This plate carries a snap fastening on the front of a chest's lid. From the middle of the lid's lower edge, measure up the wood and out from it. The wood is flat for 14 mm, then falls away on a 58.7 mm radius.

Two countersunk screws, with 2 mm threads and 4 mm heads of 90°, sit 10 mm either side, 5.5 mm up. Their heads must be flush.

A housing 8 mm wide, reaching from 0.6 to 14.5 mm up, seats 1.2 mm out. Its four tabs, 1.6 mm wide and 0.46 mm thick, have outer faces 4 mm either side and are centred 2.9 and 9.2 mm up. They are folded inward behind the plate. A loop's bar turns on the plate between 4.3 and 6.6 mm up. A spring leg, 6 × 0.2 mm, hooks in with its lower face 11.8 mm up and pulls down with up to 8.5 N.

The fastening pulls down with 20 N. Old-brass look, 50,000 a year.

The folded tabs need room behind the plate, and the housing needs a flat seat 1.2 mm out. A shallow dish in 0.46 mm DC01 steel gives both. Its hollow is 0.74 mm deep, so the 0.46 mm tabs clear the wood by 0.28 mm.

The screws would pull such a dish flat. Their seats are therefore dimpled down until they touch the wood, and the heads end flush with the face. The holes are 2.4 mm.

The outline is 27 mm wide, with an ear for each screw and a round end 17 mm up. Its last 3 mm stand over the curve, which has fallen away by less than 0.1 mm there.

Tab slots of 1.7 × 0.66 mm leave 0.1 mm on each face of a tab. The spring's slot is 6.2 × 0.6 mm, and its lower edge takes the pull.

The rim leans 30° from square, so one draw forms the dish; the holes are pierced afterwards. Then the plate is brass plated and darkened.

The model, in FreeCAD:

```python
"""Hasp plate."""

from math import cos, degrees, radians, sqrt, tan
import FreeCAD as App
import Part
from FreeCAD import Vector

HEAD_D = 4
CLEAR_D = 2.4
SHEET = 0.46
PLATE_W, PLATE_H, PLATE_EDGE, ARC_W = 27, 1.2, 0.7, 21
PLATE_SLOPE, PLATE_ROUND, FLANGE, EAR_R, NECK_R = 30, 0.9, 0.25, 1.5, 0.5
PLATE_HOLE_X = 10
DIMPLE_R = 0.6  # mouth of the screw seats, which take the heads flush and reach down to the wood
HASP_EAR, HASP_END, HASP_HOLE_Y = 10, 17, 5.5
BOSS_W = 8  # width of the housing
TAB_W = 1.6
SLOT_PLAY = 0.1
TAB_Y = (2.9, 9.2)
TABS = [(side * (BOSS_W - SHEET) / 2, y) for side in (1, -1) for y in TAB_Y]
SPRING_W = 6
SPRING_SLOT_Y = 11.8
SPRING_SLOT_W = 0.6
PLATE_HOLES = [-PLATE_HOLE_X, PLATE_HOLE_X]


def plate_outline(ear, end):
    """Edges of the outline, anticlockwise."""
    rise = end - ear
    arc_r = ((ARC_W / 2) ** 2 + rise**2) / (2 * rise)
    arc_centre = Vector(0, end - arc_r, 0)
    neck_y = ear + NECK_R
    neck_x = sqrt((arc_r + NECK_R) ** 2 - (neck_y - arc_centre.y) ** 2)
    neck = Vector(neck_x, neck_y, 0)
    to_arc = (arc_centre - neck).normalize()
    to_middle = (to_arc + Vector(0, -1, 0)).normalize()

    side = PLATE_W / 2
    bulge = EAR_R * (1 - cos(radians(45)))
    right = [
        # lower corner
        Vector(side - EAR_R, PLATE_EDGE, 0),
        Vector(side - bulge, PLATE_EDGE + bulge, 0),
        Vector(side, PLATE_EDGE + EAR_R, 0),
        # ear
        Vector(side, ear - EAR_R, 0),
        Vector(side - bulge, ear - bulge, 0),
        Vector(side - EAR_R, ear, 0),
        # neck
        Vector(neck_x, ear, 0),
        neck + to_middle * NECK_R,
        neck + to_arc * NECK_R,
    ]
    left = [Vector(-p.x, p.y, 0) for p in reversed(right)]
    arcs = [right[i : i + 3] for i in (0, 3, 6)]
    arcs.append([right[-1], Vector(0, end, 0), left[0]])
    arcs += [left[i : i + 3] for i in (0, 3, 6)]

    edges = []
    for arc, following in zip(arcs, arcs[1:] + arcs[:1]):
        edges.append(Part.Arc(*arc).toShape())
        if (following[0] - arc[2]).Length > 1e-6:
            edges.append(Part.LineSegment(arc[2], following[0]).toShape())
    return edges


def tapered(outline, foot, top, z, height):
    """Solid with sloping walls, foot and top being the distances inside the outline."""
    faces = []
    for edge in outline:
        first, last = edge.FirstParameter, edge.LastParameter
        start, along = edge.valueAt(first), edge.tangentAt(first)
        inward = Vector(-along.y, along.x, 0)
        slant = Part.LineSegment(
            start + inward * foot + Vector(0, 0, z),
            start + inward * top + Vector(0, 0, z + height),
        ).toShape()
        if isinstance(edge.Curve, Part.Circle):
            faces.append(slant.revolve(edge.Curve.Center, edge.Curve.Axis, degrees(last - first)))
        else:
            faces.append(slant.extrude(edge.valueAt(last) - start))
    caps = []
    for level in (z, z + height):
        rim = [
            edge
            for face in faces
            for edge in face.Edges
            if all(abs(v.Z - level) < 1e-6 for v in edge.Vertexes)
        ]
        caps.append(Part.Face(Part.Wire(rim)))
    return Part.Solid(Part.Shell(faces + caps))


def top_face(shape):
    return max(shape.Faces, key=lambda face: face.CenterOfMass.z)


def dish(outline, hole_y, inset):
    slope = radians(PLATE_SLOPE)
    depth, mouth = PLATE_H - SHEET, HEAD_D / 2 + inset * tan(radians(45 / 2))
    foot = FLANGE + inset / cos(slope) - inset * tan(slope)
    body = tapered(outline, foot, foot + depth * tan(slope), SHEET - inset, depth)
    body = body.makeFillet(PLATE_ROUND - inset, top_face(body).Edges)
    for x in PLATE_HOLES:
        body = body.cut(Part.makeCone(mouth - depth, mouth, depth, Vector(x, hole_y, SHEET - inset)))
    top = top_face(body)
    seats = [edge for wire in top.Wires if not wire.isSame(top.OuterWire) for edge in wire.Edges]
    return body.makeFillet(DIMPLE_R - inset, seats)


def hasp_form(inset):
    return dish(plate_outline(HASP_EAR, HASP_END), HASP_HOLE_Y, inset)


def slot(x, y, width, length):
    return Part.makeBox(width, length, 2 * PLATE_H, Vector(x - width / 2, y - length / 2, 0))


def hasp_slots():
    """For the housing's tabs and the spring's rear leg."""
    slots = [slot(x, y, SHEET + 2 * SLOT_PLAY, TAB_W + SLOT_PLAY) for x, y in TABS]
    slots.append(slot(0, SPRING_SLOT_Y + SPRING_SLOT_W / 2, SPRING_W + 2 * SLOT_PLAY, SPRING_SLOT_W))
    return slots


screw_holes = [
    Part.makeCylinder(CLEAR_D / 2, 2 * PLATE_H, Vector(x, HASP_HOLE_Y, 0)) for x in PLATE_HOLES
]

result = Part.Face(Part.Wire(plate_outline(HASP_EAR, HASP_END))).extrude(Vector(0, 0, SHEET))
result = result.fuse(hasp_form(0)).cut(hasp_form(SHEET))
for cutter in hasp_slots() + screw_holes:
    result = result.cut(cutter)
result = result.removeSplitter()
Part.show(result)
```
